Design the sheet for the stator of a six-pole servo motor: 58 mm of stack, 20,000 motors a year.

The rotor inside is 51 mm across and needs 0.5 mm of clearance all round. Outside, a warm aluminium shell with an 86 mm bore shrinks onto the front 36 mm of the stack; behind that its bore is 86.2 mm, and adhesive holds the rest. The stack must be clocked to the shell. Nine coils of 66 turns lie in the stack, their sides evenly spaced and each coil spanning 60°. A coil side needs about 57 mm² inside 0.2 mm of insulation, with a further 0.3 mm layer at the slot's mouth. Single wires are 0.71 mm.

The gap field is 0.8 T and each pole carries 1.05 mWb, at 150 Hz. The rotor's own sheet, 46 mm across, must come out of the same strip.

Nine coils have 18 sides, so there are 18 slots, 20° apart. At 0.5 mm a sheet, 116 sheets of M400-50A make the stack. More than two million a year go through one progressive die, which takes the rotor sheet out of the middle first. A 52 mm bore gives the clearance and leaves 3 mm of strip round the rotor sheet.

Teeth are parallel and 4.2 mm wide. They carry 0.8 × 9.08 / 4.2 = 1.7 T. The slots end at radius 37.2, which leaves a yoke of about 5.7 mm for half a pole's flux, at 1.6 T. Between these limits a slot is 10 mm deep and holds the coil side with its lining.

The mouth is 2.2 wide, enough for the wire, under tooth tips 1.2 thick. The outside is 86.09, for the shrink fit. A 2 mm round notch behind a tooth clocks the stack where the yoke can spare the metal.

The model, in FreeCAD:

```python
"""Stator lamination."""

import math
import FreeCAD as App
import Part
from FreeCAD import Vector

SHEET_T = 0.5
SHELL_BORE, SHRINK_FIT, STATOR_BORE, SLOTS, TOOTH_W = 86, 0.09, 52, 18, 4.2
SLOT_MOUTH, SLOT_IN, SLOT_OUT, SLOT_R, PUNCH_R = 2.2, 27.2, 37.2, 1.5, 0.3
NOTCH_TURN, NOTCH_D = 290, 2  # by which the stack is clocked to the shell

Z = Vector(0, 0, 1)


def slot_half(x):
    """Half the width of a slot between parallel teeth, at x from the axis."""
    lean = math.pi / SLOTS
    return x * math.tan(lean) - TOOTH_W / 2 / math.cos(lean)


def upright_edges(shape, x):
    """The edges along the sheet's thickness at x."""
    middle = SHEET_T / 2
    return [e for e in shape.Edges
            if abs(e.CenterOfMass.x - x) < 1e-4 and abs(e.CenterOfMass.z - middle) < 1e-4
            and abs(e.Length - SHEET_T) < 1e-4 and e.BoundBox.YLength < 1e-3]


def slot_solid():
    """A slot with its mouth, on the x axis."""
    inner, outer = slot_half(SLOT_IN), slot_half(SLOT_OUT)
    points = [
        Vector(SLOT_IN, -inner, 0),
        Vector(SLOT_OUT, -outer, 0),
        Vector(SLOT_OUT, outer, 0),
        Vector(SLOT_IN, inner, 0),
    ]
    slot = Part.Face(Part.makePolygon(points + points[:1])).extrude(Z * SHEET_T)
    slot = slot.makeFillet(SLOT_R, upright_edges(slot, SLOT_OUT))
    slot = slot.makeFillet(PUNCH_R, upright_edges(slot, SLOT_IN))
    mouth = Part.makeBox(4, SLOT_MOUTH, SHEET_T, Vector(SLOT_IN - 2, -SLOT_MOUTH / 2, 0))
    return slot.fuse(mouth).removeSplitter()


def stator_outline():
    """The round outline with its notch, whose corners are rounded by PUNCH_R."""
    outer_r, notch_r = (SHELL_BORE + SHRINK_FIT) / 2, NOTCH_D / 2
    notch = Vector(SHELL_BORE / 2, 0, 0)

    # centre of the corner arc, tangent to the rim and to the notch
    to_axis, to_notch = outer_r - PUNCH_R, notch_r + PUNCH_R
    x = (to_axis**2 - to_notch**2 + notch.x**2) / (2 * notch.x)
    y = math.sqrt(to_axis**2 - x**2)

    def corner(side):
        centre = Vector(x, side * y, 0)
        on_rim = centre * (outer_r / to_axis)
        on_notch = notch + (centre - notch) * (notch_r / to_notch)
        bisector = (on_rim - centre) + (on_notch - centre)
        bisector.normalize()
        return on_rim, centre + bisector * PUNCH_R, on_notch

    rim_1, mid_1, notch_1 = corner(1)
    rim_2, mid_2, notch_2 = corner(-1)
    wire = Part.Wire([
        Part.Arc(rim_1, Vector(-outer_r, 0, 0), rim_2).toShape(),
        Part.Arc(rim_2, mid_2, notch_2).toShape(),
        Part.Arc(notch_2, Vector(notch.x - notch_r, 0, 0), notch_1).toShape(),
        Part.Arc(notch_1, mid_1, rim_1).toShape(),
    ])
    return Part.Face(wire).rotated(Vector(0, 0, 0), Z, NOTCH_TURN)


sheet = stator_outline().extrude(Z * SHEET_T)
sheet = sheet.cut(Part.makeCylinder(STATOR_BORE / 2, SHEET_T))
slot = slot_solid()
sheet = sheet.cut([slot.rotated(Vector(0, 0, 0), Z, i * 360 / SLOTS) for i in range(SLOTS)])

result = sheet
Part.show(result)
```
